This is one half of the middle section of a robot's weather cover; the other half is the same part turned half round. 80 a year.

Datum: centre of the middle section, with z = 0 at the tops of the support posts.
- Posts with M8 threads stand at x = 370, y = ±319.
- The neighbouring covers end at y = ±333.5. Their inner skin runs flat to x = 387, slopes to x = 480, z = -63, then drops to z = -213. The surfaces must run on in line.
- The halves meet at x = 0 over a 4 mm steel strip. It stays with the +x half, and takes the other half by M6 threads at x = -13, y = -60, 100 and 260.
- A fixed deck lies 31 mm above the post tops, ahead of y = -98 and out to x = ±357. Two studs hang from it at x = ±236, y = -193, down to 18 mm above the post tops. The halves must come off with it in place.
- Rain, spray, heat and hand pressure; painted.

The deck stops the cover from lifting, so each half has to slide out sideways. That is why it has one skirt only: a second would catch on the hull.

Roof, slope and skirt are one sheet of 2 mm DC01, laser-cut and folded twice, by 34 and 56 degrees. The folds are straight and parallel, so a plain brake tool makes them. The inside radius is 4 mm. Steel of this gauge takes hand pressure and paint, and leaves 29 mm under the deck and 16 mm under its studs.

The shell is 665 mm long, which gives a 1 mm gap to each neighbour; it also stops 0.5 mm short of the centre.

Two 9 mm holes meet the posts. Three 6.6 mm holes lie 13 mm from the centre seam, at y = 60, -100 and -260. Turned half round, they land on the strip's threads. On the half that keeps the strip, the same holes take plug welds, so one blank serves both sides.

The part in build123d (millimetres):

```python
"""Middle shell. One of two that slide out sideways from under the deck, and bare the battery's hatch; its seam holes take plug welds on the left (+x) and screws on the right. The brief's datum lies at x = 0, y = 33, z = 790 here"""

import math
from build123d import *

COVER_T, COVER_BEND, COVER_MID = 2, 4, -10
COVER_FRONT, COVER_HEM, COVER_ROOF = -888, 577, 790
NOSE_HALF, NOSE_CORNER_Z, BROW_HALF, BROW_Z = 428, 653, 310, 680
ROOF_HALF, ROOF_FRONT, SHOULDER_HALF, SHOULDER_Y = 387, -580, 480, -680
COVER_BACK = 2 * COVER_MID - COVER_FRONT
SEAM_Y = -300
SEAM_GAP = 1
BRIDGE_Y = (366, 490)  # the one shell that stays on, round the mast and the risers
MIDDLE_Y = (SEAM_Y + BRIDGE_Y[0]) / 2
FRONT_POSTS, MIDDLE_POSTS, BRIDGE_POSTS, REAR_POSTS = ([(x, y) for x in (-370, 370) for y in rows] for rows in ((-415, -325), (SEAM_Y + 14, BRIDGE_Y[0] - 14), (390, 455), (505,)))
SEAM_BOLTS = [(-13, y) for y in (-60, 100, 260)]
CLEAR = {3: 3.4, 4: 4.5, 5: 5.5, 6: 6.6, 8: 9, 10: 11, 12: 13.5, 16: 17.5}
UP = (Align.CENTER, Align.CENTER, Align.MIN)
Y = Vector(0, 1, 0)


def rod(d, z0, z1, points=((0, 0),), mode=Mode.ADD):
    """Cylinders along z in the open part."""
    with Locations(*[(x, y, min(z0, z1)) for x, y in points]):
        Cylinder(d / 2, abs(z1 - z0), align=UP, mode=mode)


def bore(d, z0, z1, points=((0, 0),)):
    rod(d, z0, z1, points, Mode.SUBTRACT)


def cover_points(side, end=-1):
    """The corners of one quarter of the cover; end -1 is the nose."""
    nose, brow, roof = Vector(NOSE_HALF, COVER_FRONT, NOSE_CORNER_Z), Vector(BROW_HALF, COVER_FRONT, BROW_Z), Vector(ROOF_HALF, ROOF_FRONT, COVER_ROOF)
    normal = (brow - nose).cross(roof - nose)
    shoulder_z = nose.Z - (normal.X * (SHOULDER_HALF - nose.X) + normal.Y * (SHOULDER_Y - nose.Y)) / normal.Z
    points = {"nose": nose, "brow": brow, "roof": roof, "shoulder": Vector(SHOULDER_HALF, SHOULDER_Y, shoulder_z),
              "nose hem": Vector(NOSE_HALF, COVER_FRONT, COVER_HEM), "shoulder hem": Vector(SHOULDER_HALF, SHOULDER_Y, COVER_HEM)}
    return {name: Vector(side * p.X, COVER_MID - end * (p.Y - COVER_MID), p.Z) for name, p in points.items()}


def trimmed(corners, point, inward):
    """What is left of a convex facet on the inward side of a line."""
    kept = []
    for a, b in zip(corners, corners[1:] + corners[:1]):
        da, db = (a - point).dot(inward), (b - point).dot(inward)
        kept += [a] * (da >= 0) + ([a + (b - a) * (da / (da - db))] if da * db < 0 else [])
    return kept


def folded(facets):
    """Flats and bends of a sheet that is folded over the facets; each facet shares an edge with an earlier one."""
    middles = [sum(f, Vector()) / len(f) for f in facets]
    normals = [(f[1] - f[0]).cross(f[2] - f[0]).normalized() for f in facets]
    normals = [n if n.dot(m - Vector(0, COVER_MID, COVER_HEM)) > 0 else -n for n, m in zip(normals, middles)]
    flats, creases = [list(f) for f in facets], []
    for end, inward in ((COVER_FRONT, Y), (COVER_BACK, -Y)):  # trims facets that slope toward the cover's ends; this shell has none
        flats = [trimmed(f, Y * (end - n.Y * COVER_T), inward) if n.dot(inward) < -1e-6 else f for f, n in zip(flats, normals)]
    for child in range(1, len(facets)):
        parent, (a, b) = next((k, s) for k in range(child) if len(s := [p for p in facets[k] if p in facets[child]]) == 2)
        along, angle = normals[parent].cross(normals[child]).normalized(), normals[parent].get_angle(normals[child])
        setback, tangents = COVER_BEND * math.tan(math.radians(angle) / 2), []
        for k, inward in ((parent, normals[parent].cross(along)), (child, along.cross(normals[child]))):
            tangents.append((k, a + inward * setback, inward))
            flats[k] = trimmed(flats[k], *tangents[-1][1:])
        creases.append((parent, along, angle, tangents))
    solids = [Solid.extrude(Face(Wire.make_polygon(f)), n * COVER_T) for f, n in zip(flats, normals)]
    for parent, along, angle, tangents in creases:
        spans = [sorted((p - point).dot(along) for p in flats[k] if abs((p - point).dot(inward)) < 1e-6) for k, point, inward in tangents]
        start, end = (tangents[0][1] + along * s for s in (max(s[0] for s in spans), min(s[-1] for s in spans)))
        out = normals[parent]
        solids.append(Solid.revolve(Face(Wire.make_polygon([start, end, end + out * COVER_T, start + out * COVER_T])), angle, Axis(start - out * COVER_BEND, along)))
    return solids


def cover_section(side, y):
    """The corners of the cover's straight middle, at y."""
    return {name: Vector(p.X, y, p.Z) for name, p in cover_points(side).items()}


def flanks(one, other):
    """Shoulder and skirt between two sections."""
    return [[one[a], other[a], other[b], one[b]] for a, b in (("roof", "shoulder"), ("shoulder", "shoulder hem"))]


front, back = cover_section(1, SEAM_Y + SEAM_GAP / 2), cover_section(1, BRIDGE_Y[0] - SEAM_GAP / 2)
roof = [front["roof"], back["roof"], *[Vector(SEAM_GAP / 2, section["roof"].Y, COVER_ROOF) for section in (back, front)]]
with BuildPart() as shell:
    add(folded([roof, *flanks(front, back)]))
    bore(CLEAR[8], COVER_ROOF, COVER_ROOF + COVER_T, [p for p in MIDDLE_POSTS if p[0] > 0])
    bore(CLEAR[6], COVER_ROOF, COVER_ROOF + COVER_T, [(-x, MIDDLE_Y - y) for x, y in SEAM_BOLTS])

result = shell.part
```
